A truck's power electronics sit on one panel, which draws off their heat and goes in as a unit. Positions are y, z in mm from the truck's centreline and the floor.

- Behind it is a steel bulkhead with M6 threads at y = -305 and 155, z = 670 and 885.
- Three controllers, rated 21, 80 and 120 A, are centred at z = 778 and y = -235, -75 and 85. Screw spacing (y × z): 76 × 146, 126 × 186, 76 × 146.
- A fuse holder has screws at (-388, 758) and (-362, 672).
- A contactor has screws at (-398, 878) and (-352, 792).
- A cable bracket has screws at (-141, 890) and (-9, 890).
- All of these take M5 × 12 screws from the front, through feet 3 or 4 mm thick.
- Room: y from -442 to 200, z up to 910.
- 150 a year.

The controllers work hard at different times: one drives, another lifts. A shared plate lets each use the whole area, so I chose one flat sheet of 6061-T6, which spreads heat far better than steel. It measures 600 × 245 mm. It has no fins, because its back lies against the bulkhead and its front carries the units. Its temperature in a full shift still has to be tested.

The screws set the thickness. An M5 × 12 through a 3 mm foot reaches 9 mm in; 10 mm of plate holds that and keeps the tip off the bulkhead. It also gives the soft aluminium a good length of thread.

The plate is laser-cut, with eighteen M5 holes tapped and four 6.6 mm holes for the bulkhead's screws. The electronics can be mounted at the bench, and four screws then hold the panel in the truck.

CAD program (OpenSCAD, mm):

```openscad
// Heat sink.

$fn = 96;

BULK_X = 368;
BULK_T = 6;
BAY_X = BULK_X + BULK_T;
SINK_T = 10;
SINK_Y = [-430, 170];
SINK_Z = [655, 900];
SINK_SCREWS = [for (y = [-305, 155], z = [670, 885]) [y, z]];
CLEAT_AT = [497, -75, 930];
CLEAT_FOOT = 890;
CLEAT_SCREWS = [-66, 66];
// length (along z), width (along y), centre [y, z]
UNITS = [
    [100, 50, [-375, 715]],   // Main fuse
    [100, 70, [-375, 835]],   // Line contactor
    [160, 100, [-235, 778]],  // Steering controller
    [200, 150, [-75, 778]],   // Traction controller
    [160, 100, [85, 778]],    // Pump controller
];
SIDES = [-1, 1];
eps = 0.01;

// Sketch in y and z; grows toward +x.
module across(x) {
    translate([x, 0, 0]) rotate([90, 0, 90]) children();
}

module rect(u, v, r) {
    translate([u[0], v[0]])
        offset(r) offset(delta = -r)
            square([u[1] - u[0], v[1] - v[0]]);
}

module holes(d, points, depth) {
    for (p = points)
        translate([p[0], p[1], -eps])
            cylinder(d = d, h = depth + 2 * eps);
}

// Four screws per unit, or two on a diagonal if it is narrow.
function unit_holes(unit) = [
    for (s = SIDES, t = unit[1] > 80 ? SIDES : [s])
        unit[2] + [-t * (unit[1] / 2 - 12), s * (unit[0] / 2 - 7)]
];

module plate() {
    across(BAY_X) difference() {
        linear_extrude(SINK_T) rect(SINK_Y, SINK_Z, 8);
        holes(6.6, SINK_SCREWS, SINK_T);
        for (unit = UNITS)
            holes(5, unit_holes(unit), SINK_T);
        holes(5, [for (y = CLEAT_SCREWS) [CLEAT_AT[1] + y, CLEAT_FOOT]], SINK_T);
    }
}

plate();
```
